In an aquarium cleaner a small gearmotor hangs shaft down and spins a brush below it. Design what joins them. Distances are downwards from the motor's face.
- The shaft is 3 mm thick with a flat 0.5 mm deep, and ends at 10 mm.
- Screw heads on both sides of the shaft reach down to 3.1 mm and to within 3 mm of its axis.
- The brush has a plain round ferrule, 4 mm thick and 10 mm long, whose top is at 10.5 mm. Pupils change the brush with a small key, from the front.
- A fixed ring with a 7.1 mm bore, from 16.8 to 19.8 mm, steadies the spinning part against side loads. It needs a smooth surface to run on.
- The motor turns at 100 rpm. Its peak torque, at stall, is 0.12 N m.
- It works just above the water. One is needed.

The outside is a bearing surface, so it is turned, and in 303 stainless because it lives just above the water. A diameter of 7 mm runs in the ring with 0.1 mm of play. The part is 16.5 mm long. Starting at 3.5 mm it clears the screw heads by 0.4, and ending at 20 mm it passes right through the ring.

Shaft and ferrule must share one axis or the brush wobbles. Both bores are therefore cut in one chucking: 3.02 mm right through, and 4.02 mm for 10.1 mm from below. The lower bore ends in the drill's cone, which needn't be cleaned out, as the ferrule stops short of it.

Two M2 grub screws on the same side hold the two ends, one on the shaft's flat and one on the ferrule. They sit 3.3 and 10.5 mm below the top. The lower one is clear of the ring, so a worn brush comes out by loosening that screw alone.

The part in OpenSCAD (millimetres):

```openscad
// Coupling. Reamed for the motor's shaft above and for the brush's ferrule below. Its top is at z = 0, 3.5 mm below the motor's face.

$fn = 96;

EDGE = 0.3;  // lead-in and edge chamfer
N20_BORE = 3.02;  // of what sits on its shaft
COUPLING_D = 7;
COUPLING_L = 16.5;
GRUB_D = 2;  // set with thread lock
GRUBS = [3.3, 10.5];  // below the coupling's top
FERRULE_BORE = 4.02;
FERRULE_BORE_L = 10.1;
DRILL_POINT = 118;

// Half section, from the shaft's bore around the outside to the ferrule's bore
module section() {
    shoulder = FERRULE_BORE_L - COUPLING_L;
    point = (FERRULE_BORE - N20_BORE) / 2 / tan(DRILL_POINT / 2);
    polygon([
        [N20_BORE / 2, -EDGE],
        [N20_BORE / 2 + EDGE, 0],
        [COUPLING_D / 2 - EDGE, 0],
        [COUPLING_D / 2, -EDGE],
        [COUPLING_D / 2, EDGE - COUPLING_L],
        [COUPLING_D / 2 - EDGE, -COUPLING_L],
        [FERRULE_BORE / 2 + EDGE, -COUPLING_L],
        [FERRULE_BORE / 2, EDGE - COUPLING_L],
        [FERRULE_BORE / 2, shoulder],
        [N20_BORE / 2, shoulder + point]
    ]);
}

module coupling() {
    difference() {
        rotate_extrude() section();
        for (drop = GRUBS)
            translate([0, 0, -drop])
                rotate([90, 0, 0])
                    cylinder(d = GRUB_D, h = COUPLING_D);
    }
}

coupling();
```
